Design the piston for a small double-acting air cylinder: 32 mm bore, 0.6 MPa on either side, 10 mm stroke, 60 cycles a minute.

Measure from the cylinder's floor. The cap's inner face is at 20.5 mm, and floor and cap are the end stops. With the piston on the floor, the end of a 9.96 mm steel stem stands at 3.7 mm. An M5 × 10 socket-head bolt from the cap side holds the piston to it. Its head is 8.5 across and 5 high and mustn't touch the cap.

It carries three bought rings: a 27.5 × 2.5 O-ring against the bore, a 9.5 × 1.5 O-ring round the stem, and a split magnet ring, 31 outside, 25 inside and 2.8 thick, for switches outside the cylinder. Air enters at the side of the bore, close to each end, and must get behind the piston. Yearly need: 3,000.

Stroke and stops fix the length: 20.5 − 10 = 10.5 mm. Into that go the seal's groove, 3.2 mm wide, and the magnet's, 3 mm wide, with 1.1 mm lands between and outside them.

Each end has a 16 mm boss standing 0.5 mm proud. The bosses are the stops, and they leave a gap for air to spread behind the piston.

A 3.7 mm socket centres the piston on the stem and holds the small O-ring in its own groove. The bolt's seat is 5.1 mm deep, so its head lies 0.1 mm below the boss. This leaves a 1.7 mm web, clamped between bolt head and stem. The opening thrust shears it at about 483 / (π × 9.8 × 1.7) = 9 MPa.

The part is all round, so it is turned from 6061-T6: the rim, grooves and socket in one chucking, to run true. It is hard anodised against wear, 0.025 mm thick and no more. Half of the coat grows outward, so it closes the 10 mm socket to 9.975 mm, which still passes the stem; a 0.05 mm coat would close it to 9.95 mm and keep the stem out. The rim is turned to 31.88 mm across, 0.12 under the bore, and the coat takes 0.025 of that.

The model, in CadQuery:

```python
"""Piston. Seal groove below, magnet groove above; the stem's socket has a groove for its gasket"""

import cadquery as cq

PISTON_STROKE = 10
HEIGHT = 58
JAW_PROUD = 3
BODY_H = HEIGHT - JAW_PROUD
EDGE = 0.3
RECESS_DEPTH = 2
BORE = 32
BORE_FLOOR = 27
RING_T = 1.5
RING_Z = BODY_H - RECESS_DEPTH - RING_T  # inner face of the retaining ring that holds the cap in the cylinder
CAP_T = 4
CAP_Z = RING_Z - CAP_T
STEM_HOLE_D = 10
PISTON_GLAND = (27.6, 3.2)
STEM_GLAND = (12.3, 2)
PISTON_PLAY = 0.12
PISTON_D = BORE - PISTON_PLAY
PISTON_Z = BORE_FLOOR + PISTON_STROKE
PISTON_L = CAP_Z - PISTON_Z
BOSS_D, BOSS_H, PISTON_LAND = 16, 0.5, 1.1  # the bosses are the stops, and let the air behind the piston
MAGNET_GLAND = (25, 3)
PISTON_SEAL_Z = BOSS_H + PISTON_LAND + PISTON_GLAND[1] / 2
MAGNET_Z = PISTON_L - BOSS_H - PISTON_LAND - MAGNET_GLAND[1] / 2
SOCKET_DEPTH, STEM_GASKET_Z = 3.7, 1.9  # the stem's seat in the piston
BOLT_HOLE_D = 5.5
BOLT_SEAT_D = 9.5
BOLT_SEAT_DEPTH = 5.1

piston = (
    cq.Workplane("XY", origin=(0, 0, BOSS_H))
    .circle(PISTON_D / 2)
    .extrude(PISTON_L - 2 * BOSS_H)
    .faces("|Z")
    .edges()
    .chamfer(EDGE)
    .union(cq.Workplane("XY").circle(BOSS_D / 2).extrude(PISTON_L))
)
for z, (d, w) in ((PISTON_SEAL_Z, PISTON_GLAND), (MAGNET_Z, MAGNET_GLAND)):
    piston = piston.cut(
        cq.Workplane("XY", origin=(0, 0, z - w / 2)).circle(PISTON_D).circle(d / 2).extrude(w)
    )

piston = (
    piston.faces("<Z")
    .workplane()
    .cskHole(STEM_HOLE_D, STEM_HOLE_D + 2 * EDGE, 90, SOCKET_DEPTH)
    .faces(">Z")
    .workplane()
    .cskHole(BOLT_SEAT_D, BOLT_SEAT_D + 2 * EDGE, 90, BOLT_SEAT_DEPTH)
    .faces(">Z")
    .workplane()
    .hole(BOLT_HOLE_D)
    .cut(
        cq.Workplane("XY", origin=(0, 0, STEM_GASKET_Z - STEM_GLAND[1] / 2))
        .circle(STEM_GLAND[0] / 2)
        .extrude(STEM_GLAND[1])
    )
)

result = piston
```
